- Job: guides a robot's battery as it is pushed in from behind, and keeps it from shifting sideways.
- Datum: chassis top z = 0; x from the middle line, y rearward.
- Battery: 180 wide, 95 high, 9 kg, standing from y = −39 to 225. Posts and a door hold it fore and aft. Its plug enters a socket in front, whose lead-in takes it up to 2 mm off the middle.
- Chassis: M4 threads at x = ±101, y = −29 and 191. Other screws end at its surface at (±29, 191), (±71, 191), (±76, 90).
- Room: posts reach back to y = −39 ahead of the tray. Others start at x = ±93 between y = 212 and 228. Suspension forks start at x = ±107 between y = 21 and 51.
- Load: 3 g sideways, 270 N.
- Dry, indoors; the battery is changed now and then. 100 a year.

Sliding wear and a sideways shock both point to thin steel, so I take 1.5 mm galvanised sheet, laser cut, with two bends.

The result is a shallow channel, 182 mm wide inside, which gives the battery 1 mm each side. Its lips are 24 mm high and run from y = −15 to 177. If all 270 N bear on a lip's top edge, the bend sees 270 × 22.5 = 6.1 N m over 192 mm of length, or 84 MPa. The steel yields at 140 or more.

The floor runs on past the lips to y = 225, so the battery rests on it over nearly its whole length. It narrows to ±87 there and passes between the rear posts.

Four ears reach out to the M4 threads, beyond the lips, so no screw head lies under the battery. Six 7 mm holes clear the ends of the chassis screws; a screw standing slightly proud then cannot lift the tray.

The part in build123d (millimetres):

```python
"""Battery tray."""

from functools import cache
from build123d import *

CLEAR = {2: 2.4, 2.5: 2.9, 3: 3.4, 4: 4.5, 5: 5.5, 6: 6.6}
HATCH_ANGLE = 32  # sets how two brackets on the chassis are turned
CHASSIS_Z, CHASSIS_T = 88, 5
CHASSIS_TOP = CHASSIS_Z + CHASSIS_T
BATTERY = (180, 264, 95)
BATTERY_Y = 93
BATTERY_FRONT, BATTERY_BACK = BATTERY_Y - BATTERY[1] / 2, BATTERY_Y + BATTERY[1] / 2
BELLY_POSTS = ((45, -178), (165, -50), (76, 90), (112, 182))
SOCKET = (90, 22, 60)
SOCKET_HOLES = 52
SOCKET_GAP = 1
SOCKET_Y = BATTERY_FRONT - SOCKET_GAP - SOCKET[1] / 2
TRAY_T, TRAY_LIP, TRAY_EARS = 1.5, 24, ((101, -29), (101, 191))
CASTERS = ((124, -136), (50, 212))
CASTER_HOLES = 21
POWER_BOARD = (0, -173, 160, 70)  # x, y, width, length
DRIVE_BOARD = (161, -80, 66, 110)
SERVICE_AT = (172, -168)
NAV_Y = -99
NAV_HOLES = (66, 25)
CONTACTOR_AT = (174, 6)
DIODE_AT = (94, -69)
SIDES = (1, -1)


def polygon(corners):
    """A flat face through corners (x, y) or (x, y, rounding)."""
    face = Face(Wire.make_polygon([c[:2] for c in corners]))
    for corner in corners:
        if len(corner) > 2 and corner[2]:
            face = face.fillet_2d(corner[2], [face.vertices().sort_by_distance((*corner[:2], 0))[0]])
    return face if face.normal_at().Z > 0 else -face


def prism(face, plane, start, end):
    """A flat face laid on a plane, and drawn out from start to end along its normal."""
    return Solid.extrude(plane.offset(start) * face, plane.z_dir * (end - start))


def oblong(u0, u1, v0, v1, r):
    return polygon([(u0, v0, r), (u1, v0, r), (u1, v1, r), (u0, v1, r)])


def pairs(*spots):
    """Each spot (x, y) and its mirror image on the robot's right."""
    return [(s * x, y) for x, y in spots for s in SIDES]


def corners(x, y, dx, dy):
    return [(x + a * dx, y + b * dy) for b in SIDES for a in SIDES]


def board_holes(x, y, width, length):
    return corners(x, y, width / 2 - 5, length / 2 - 5)


def window(x, y, width, length, r=6):
    return oblong(x - width / 2, x + width / 2, y - length / 2, y + length / 2, r)


def folded(path, t, r, plane, start, end):
    """Sheet of thickness t, bent with inside radius r; path is its left face, with square corners."""
    spots = [Vector(*p) for p in path]
    ways = [(b - a).normalized() for a, b in zip(spots, spots[1:])]
    rights = [Vector(w.Y, -w.X) for w in ways]
    turns = [0, *(a.cross(b).Z for a, b in zip(ways, ways[1:])), 0]
    shifts = [rights[0], *(a + b for a, b in zip(rights, rights[1:])), rights[-1]]
    near = [(p.X, p.Y, (r if turn > 0 else r + t) if turn else 0) for p, turn in zip(spots, turns)]
    far = [((p + s * t).X, (p + s * t).Y, (r + t if turn > 0 else r) if turn else 0) for p, s, turn in zip(spots, shifts, turns)]
    return prism(polygon(near + far[::-1]), plane, start, end)


def on_floor(places, *spots):
    return [tuple((place * Pos(*spot)).position)[:2] for place in places for spot in spots]


SERVICE = [Pos(s * SERVICE_AT[0], SERVICE_AT[1], CHASSIS_TOP) * Rot(Z=s * (90 - HATCH_ANGLE)) for s in SIDES]
SERVICE_HOLES = pairs((21, 15))
CASTER_SCREWS = [spot for x, y in pairs(*CASTERS) for spot in corners(x, y, CASTER_HOLES, CASTER_HOLES)]
TRAY_HOLES = pairs(*TRAY_EARS)
BASE_BOARD_HOLES = board_holes(*POWER_BOARD) + pairs(*board_holes(*DRIVE_BOARD))
UNIT_SCREWS = [*corners(0, NAV_Y, *NAV_HOLES), *pairs((SOCKET_HOLES, SOCKET_Y)), *((x, y + s * 23) for x, y in (*pairs(CONTACTOR_AT), DIODE_AT) for s in SIDES),
               *on_floor(SERVICE, *SERVICE_HOLES)]
CHASSIS_TAPS = {3: BASE_BOARD_HOLES, 4: UNIT_SCREWS + TRAY_HOLES, 5: CASTER_SCREWS + pairs(*BELLY_POSTS)}


@cache
def make_battery_tray():
    """Guides the battery into its socket; the large holes clear the ends of screws in the chassis."""
    x, (front, rear) = BATTERY[0] / 2 + 1, (y for _, y in TRAY_EARS)
    with BuildPart() as part:
        add(folded([(-x, TRAY_LIP), (-x, TRAY_T), (x, TRAY_T), (x, TRAY_LIP)], TRAY_T, TRAY_T, Plane.XZ, 14 - rear, -14 - front))
        add(prism(oblong(4 - x, x - 4, front, BATTERY_BACK, 3), Plane.XY, 0, TRAY_T))
        add([prism(window(0, y, 2 * reach + 16, 18, 3), Plane.XY, 0, TRAY_T) for reach, y in TRAY_EARS])
        with Locations(*TRAY_HOLES):
            Hole(CLEAR[4] / 2)
        with Locations(*((u, v) for u, v in CHASSIS_TAPS[5] if v > front and abs(u) < x)):
            Hole(3.5)
    return part.part


result = make_battery_tray()
```
